Design the face and roof of a toy robot's head, an opaque white piece that children will drop. 60,000 a year. The origin is between the eyes: x across, y back, z up.

- *Eyes:* two glued lenses, 21 mm round with a flat 7.8 mm below centre, at x = ±21.5, z = 0.2. Their rear flanges will follow your face.
- *Jaw:* closes the head from below at z = 4. Its front and chin will follow your face. Its rim is 75 mm wide at y = 16 and 65 mm at the back, y = 45. Two posts at x = ±19, y = 31 come up to z = -3, each with a 3.8 mm recess 1 mm deep and a hole for a 2.2 mm screw from below.
- *Light board:* 54 × 12 × 1.6 mm, upright at y = 17 to 18.6, z = -5 to 7, fitted from below. Two ribs of the jaw, up to z = -5.1, then hold it up.
- *Crown:* a glued ornament on the roof at z = 14.6, up to 18.4 mm wide, with 2.7 mm pegs at y = 20 and 36.

Moulds take three slides at most.

Roof and face are one ABS moulding, so no joint shows between them. ABS is tough, opaque in white and easy to glue.

The face is curved to a 65 mm radius and leans back 20°. It is 1.8 mm thick from front to back, 1.1 mm in the nose's recess, with a rim standing 1.2 mm proud that stiffens the edge. The eye openings have the lenses' flat, which sets their angle. The roof is a faceted hood with 1.6 mm walls, 1.2 mm under the sticker's seat on each hump, and a flat valley between two humps, where the crown's pegs enter 2.8 mm holes.

Inside, two channels 1.8 mm wide, open downward, take the ends of the light board without screws. Two bosses reach down to the jaw's posts, each with a 3.7 mm spigot for location and a pilot hole for the screw. That hole is one taper, from 1.83 mm at the spigot's end to 1.56 mm at z = 9, so the mould's pin draws out, and the 2.2 mm screw bites 0.19 mm deep just above the spigot. A second bore, 1.7 mm wide at z = 9, would open to 1.95 mm there: the screw would bite only 0.12 mm deep, and the spigot's own 1.82 mm hole would trap the pin.

The mould opens vertically. One slide from the front forms the face and both eye openings.

CAD program (FreeCAD, mm):

```python
"""Head shell."""

import math
import FreeCAD as App
import Part
from FreeCAD import Vector

DRAFT, CORE_DRAFT = 1, 0.6
WALL = 1.5
PLAY = 0.1
SCREW_LENGTH = 6.5
PILOT = 1.7
BOSS = 4.8
SPIGOT = 3.7
SCREW_SEAT = 2.4  # from a joint face to the screw's head
FACE_Y, FACE_R, FACE_RAKE, FACE_WALL = -3.6, 65, 20, 1.8
HEAD_SEAM, HEAD_FRONT, HEAD_BACK = 4, -10, 45  # the seam's z; the y of the hood's two ends
HOOD_ROWS = [
    (HEAD_FRONT, [(34.6, 4), (34.4, 6.2), (29.4, 13.4), (24.6, 17), (16.5, 18.1), (12.4, 14.6)]),
    (8, [(35.6, 4), (35.2, 6.2), (29.8, 13.4), (24.6, 17), (16.5, 18.1), (12.4, 14.6)]),
    (16, [(36.6, 4), (36, 6.6), (31, 13.6), (25, 17.2), (16.6, 18.2), (12.4, 14.6)]),
    (38, [(35.4, 4), (35, 6.6), (31.8, 13.8), (25.8, 18), (17.2, 18.8), (12.4, 14.6)]),
    (HEAD_BACK, [(32.6, 4), (32.4, 6.6), (30.6, 13), (25.4, 17.8), (17.2, 18.8), (12.4, 14.6)]),
]
CHEEKS = [(9.8, -7.7), (15.7, -12), (22.6, -12), (29.6, -9.4), (35, -3.6), (35.3, 4)]  # the face's lower edge
BROW = [(35.5, 6.4), (30, 13.6), (24.7, 17.2), (16.4, 18.3), (12.3, 14.8)]  # its upper edge, a little proud of the roof
BEZEL = [(12.6, 11.4), (16.8, 15.4), (23.8, 14.4), (28, 11.4), (33, 5), (33, -2.8), (28.4, -7.8), (22.2, -10.2), (16.3, -10.2), (10.4, -5.9)]
BEZEL_HEIGHT = 1.2
EYE_X, EYE_Z, EYE, EYE_FLAT = 21.5, 0.2, 21, 7.8
STICKER_SEAT, STICKER_DEPTH = (13.2, 31, 9, 34), 0.4  # on each hump of the hood
BROW_STEPS = [(11.6, 12, 13, 1.8), (12, 13.4, 14.3, 1.5)]  # half width, bottom, top, and how proud of the face
CROWN_PEG, CROWN_PEGS = 2.7, [(0, 20), (0, 36)]
HEAD_SCREWS, HEAD_JOINT = [(-19, 31), (19, 31)], -3
LIGHT_Y = 17
LIGHT_HALF = 27
LIGHT_Z = (-5, 7)
BOARD = 1.6
X = Vector(1, 0, 0)
SIDES = (-1, 1)


def slope(angle):
    return math.tan(math.radians(angle))


def both_halves(points):
    """The corners of an outline that is symmetric about x = 0, from those of its right half."""
    return [*points, *[(-x, y) for x, y in reversed(points)]]


def prism(points, way):
    """A polygon, extruded."""
    return Part.Face(Part.makePolygon(points + points[:1])).extrude(way)


def pad_rect(x0, x1, y0, y1, z0, z1, draft=DRAFT):
    """A block from z0 to z1; it narrows on the way by its draft."""
    (x0, x1), (y0, y1) = sorted((x0, x1)), sorted((y0, y1))
    inset = abs(z1 - z0) * slope(draft)
    low, high = (0, inset) if z1 > z0 else (inset, 0)
    # a wedge tapers along y, so it is made lying down and then turned upright
    block = Part.makeWedge(
        x0 + low, min(z0, z1), low - y1, high - y1, x0 + high,
        x1 - low, max(z0, z1), -y0 - low, -y0 - high, x1 - high,
    )
    return block.rotated(Vector(0, 0, 0), X, 90)


def pad_disc(d, at, z0, z1, draft=DRAFT):
    """A round pad, d across at z0; it narrows toward z1 by its draft."""
    height = abs(z1 - z0)
    return Part.makeCone(d / 2, d / 2 - height * slope(draft), height, Vector(at[0], at[1], z0), Vector(0, 0, z1 - z0))


def bore(d, at, z0, z1):
    """A cored hole, d across at z0, that widens toward its mouth at z1."""
    return pad_disc(d, at, z0, z1, -CORE_DRAFT)


def screw_boss(part, at, joint, floor, d=BOSS, deeper=0):
    """Adds the boss that takes a screw: from a floor to the joint face, with a spigot beyond and a pilot hole, which can run deeper at the same taper."""
    way = 1 if joint > floor else -1
    part = part.fuse(pad_disc(d, at, joint, floor, -CORE_DRAFT))
    part = part.fuse(pad_disc(SPIGOT, at, joint, joint + way * 0.9))
    return part.cut(bore(PILOT - 2 * deeper * slope(CORE_DRAFT), at, joint - way * (SCREW_LENGTH - SCREW_SEAT + 1.4 + deeper), joint + way))


def face_front(depth=0):
    """All that lies in front of the face, which is curved in plan and raked; depth moves it back."""
    air = Part.makeBox(120, 90, 140, Vector(-60, -60, -70))
    air = air.cut(Part.makeCylinder(FACE_R, 160, Vector(0, FACE_R, -80)))
    raked = App.Placement(Vector(0, FACE_Y + depth, 0), App.Rotation(X, -FACE_RAKE))
    return air.transformed(raked.toMatrix())


def inset_corners(points, wall):
    """The corners of an outline in the XZ plane, moved in by a wall."""
    corners = []
    for a, b, c in zip(points[-1:] + points[:-1], points, points[1:] + points[:1]):
        u, v = (b - a).normalize(), (c - b).normalize()
        corners.append(b + Vector(0, -1, 0).cross(u + v) * (wall / (1 + u.dot(v))))
    return corners


def head_loft(rows, wall=0, past=0):
    """Hood as a faceted solid along y; with a wall, the room inside, which runs past the seam."""
    sections = []
    for y, corners in rows:
        if y == HEAD_BACK:
            y -= wall
        section = both_halves([(corners[0][0], HEAD_SEAM - wall - past)] + corners[1:])
        points = [Vector(x, y, z) for x, z in section]
        if wall:
            points = inset_corners(points, wall)
        sections.append(Part.makePolygon(points + points[:1]))
    body = Part.makeLoft(sections, True, True)
    lean = slope(2) * 30  # the back wall's draft
    back = [(HEAD_BACK - wall + lean / 10, HEAD_SEAM - 3), (HEAD_BACK - wall - lean, HEAD_SEAM + 30), (60, HEAD_SEAM + 30), (60, HEAD_SEAM - 3)]
    return body.cut(prism([Vector(-50, y, z) for y, z in back], Vector(100, 0, 0)))


def face_layer(points, front, back):
    """An outline, seen from the front, as a layer that follows the face between two depths."""
    layer = prism([Vector(x, -20, z) for x, z in points], Vector(0, 40, 0))
    return layer.cut(face_front(front)).common(face_front(back))


def eye_hole(side):
    """Round, with a flat below."""
    x, r = side * EYE_X, EYE / 2
    half = math.sqrt(r**2 - EYE_FLAT**2)
    right = Vector(x + half, -20, EYE_Z - EYE_FLAT)
    left = Vector(x - half, -20, EYE_Z - EYE_FLAT)
    arc = Part.Arc(right, Vector(x, -20, EYE_Z + r), left)
    eye = Part.Wire([arc.toShape(), Part.LineSegment(left, right).toShape()])
    return Part.Face(eye).extrude(Vector(0, 32, 0))


edge = both_halves([*CHEEKS, *BROW])
room = head_loft(HOOD_ROWS, WALL + PLAY, 1).cut(face_front(FACE_WALL - 0.3))

x0, x1, y0, y1 = STICKER_SEAT
seat_floor = head_loft(HOOD_ROWS).translated(Vector(0, 0, -STICKER_DEPTH))
seats = [pad_rect(side * x0, side * x1, y0, y1, HEAD_SEAM, 22, draft=-2).cut(seat_floor) for side in SIDES]

shell = head_loft(HOOD_ROWS)
for seat in seats:
    shell = shell.cut(seat)
shell = shell.cut(face_front(FACE_WALL / 2))
shell = shell.cut(room)
shell = shell.fuse(face_layer(edge, -BEZEL_HEIGHT, FACE_WALL))
shell = shell.cut(face_layer(both_halves(BEZEL), -2 * BEZEL_HEIGHT, 0))  # leaves a raised rim round the face
shell = shell.fuse(face_layer(both_halves([(10.6, 9.4), (12.2, 11.8)]), -0.6, 0.5))  # brow
for half, low, high, proud in BROW_STEPS:
    shell = shell.fuse(face_layer(both_halves([(half, low), (half, high)]), -proud, 0.5))
shell = shell.cut(face_layer(both_halves([(5.6, -1.2), (10, 8.4)]), -1, 0.7))  # nose
shell = shell.fuse(face_layer(both_halves([(7.4, 5), (8.1, 6.6)]), 0.2, 1))
for side in SIDES:
    shell = shell.cut(eye_hole(side))

# a channel for each end of the light board
channel_room = head_loft(HOOD_ROWS, WALL / 2, 8)
for side in SIDES:
    channel = pad_rect(side * (LIGHT_HALF - 1.6), side * (LIGHT_HALF + 1.4), LIGHT_Y - 1.4, LIGHT_Y + BOARD + 1.4, LIGHT_Z[0] + 2, 18, draft=-CORE_DRAFT)
    channel = channel.cut(pad_rect(side * (LIGHT_HALF - 3), side * (LIGHT_HALF + PLAY), LIGHT_Y - PLAY, LIGHT_Y + BOARD + PLAY, LIGHT_Z[1] + PLAY, LIGHT_Z[0], draft=-CORE_DRAFT))
    shell = shell.fuse(channel.common(channel_room))

for at in HEAD_SCREWS:
    shell = screw_boss(shell, at, HEAD_JOINT, 17, deeper=6.5)  # one taper up to z = 9, so that the mould's pin draws out
for x, y in CROWN_PEGS:
    shell = shell.cut(Part.makeCylinder((CROWN_PEG + PLAY) / 2, 4, Vector(x, y, 12)))

result = shell.removeSplitter()
Part.show(result)
```
